Each rear wheel of a small floor robot needs a cover that keeps dirt out of the body and holds the wheel's pin down in its seat. Taking the wheel's centre as zero (mm, y along travel, z up), the wheel is 24 in diameter and 7.5 wide, and turns on a steel pin of 2 x 17 across the travel. The chassis ends at z 0 in a collar with an opening of 8.6 x 26, walls of 1.2 and half-round pin saddles, and has posts with 2.1 pilots at y ±18, tops at z 3. A circuit board lies at z 19. The floor pushes the wheel up with at most 5 N, when someone leans on the robot. With two in each robot, 400,000 are made a year.

The floor's push lifts the pin out of its saddle, so this cover is the upper half of the bearing as well as a dust guard.

It is a half drum of ABS, 1.2 mm thick, with an inner radius of 13 mm and a width of 8.6 mm. That leaves the wheel 1 mm all round and about 0.5 mm on each side. Its top is 14.2 mm above the pin, clear of the board. Lugs on both sides close over the pin with a half-round groove 17.4 mm long, 0.2 mm of play at each end.

Two ears, 1.3 mm thick, take a screw each at y ±18. Each carries 2.5 N at 3.8 mm from the drum, about 6 MPa. The whole piece opens downward, so a plain two-part mould forms it, with the parting stepping up under the ears.

CAD program (CadQuery, mm):

```python
"""Idler hood. Here z = 0 is the floor, so the wheel's centre lies at z = 12 (Z_AXLE)."""

import cadquery as cq

WALL = 1.3
THIN = 1.2
DRAFT, PLAY = 0.6, 0.2  # draft of inner faces; play of moulded bearings
CLEAR_D = 2.9
EAR_D = 7
WHEEL_D = 24
Z_AXLE = WHEEL_D / 2
IDLER_PIN_D = 2
IDLER_PIN_L = 17
HOOD_W, HOOD_R, HOOD_SCREW_Y, Z_HOOD_EAR = 8.6, 13, 18, 15  # inside the idler's hood


def level(z):
    return cq.Workplane("XY", origin=(0, 0, z))


def lying(d, length):
    """A cylinder along x, centred on the axle."""
    return cq.Workplane("YZ", origin=(0, 0, Z_AXLE)).circle(d / 2).extrude(length / 2, both=True)


def half_drum(r, width):
    """The upper half of a drum on the axle, its flat sides narrowing by the draft."""
    sides = level(Z_AXLE).rect(width, 4 * HOOD_R).extrude(2 * HOOD_R, taper=DRAFT)
    return lying(2 * r, 2 * HOOD_W).intersect(sides)


def make_idler_hood():
    hood = half_drum(HOOD_R + THIN, HOOD_W + 2 * THIN)

    # Screw ears, and the lugs that close over the pin
    screws = [(0, HOOD_SCREW_Y), (0, -HOOD_SCREW_Y)]
    ear_d, reach = EAR_D - 1, 6
    ear_y = HOOD_SCREW_Y - reach / 2
    ears = (
        level(Z_HOOD_EAR)
        .pushPoints([(0, ear_y), (0, -ear_y)])
        .slot2D(reach + ear_d, ear_d, 90)
        .extrude(WALL)
    )
    feet = level(Z_AXLE).rect(ear_d, 2 * (HOOD_R + THIN + PLAY)).extrude(Z_HOOD_EAR - Z_AXLE)
    lug = cq.Sketch().rect(IDLER_PIN_L + 2 * WALL, IDLER_PIN_D + 2 * THIN).vertices().fillet(1)
    lugs = level(Z_AXLE).placeSketch(lug).extrude(IDLER_PIN_D / 2 + THIN, taper=DRAFT)
    hood = hood.union(ears).union(feet).union(lugs)

    hood = hood.cut(half_drum(HOOD_R, HOOD_W))
    hood = hood.cut(lying(IDLER_PIN_D, IDLER_PIN_L + 0.4))
    return hood.cut(level(Z_HOOD_EAR).pushPoints(screws).circle(CLEAR_D / 2).extrude(WALL))


result = make_idler_hood()
```
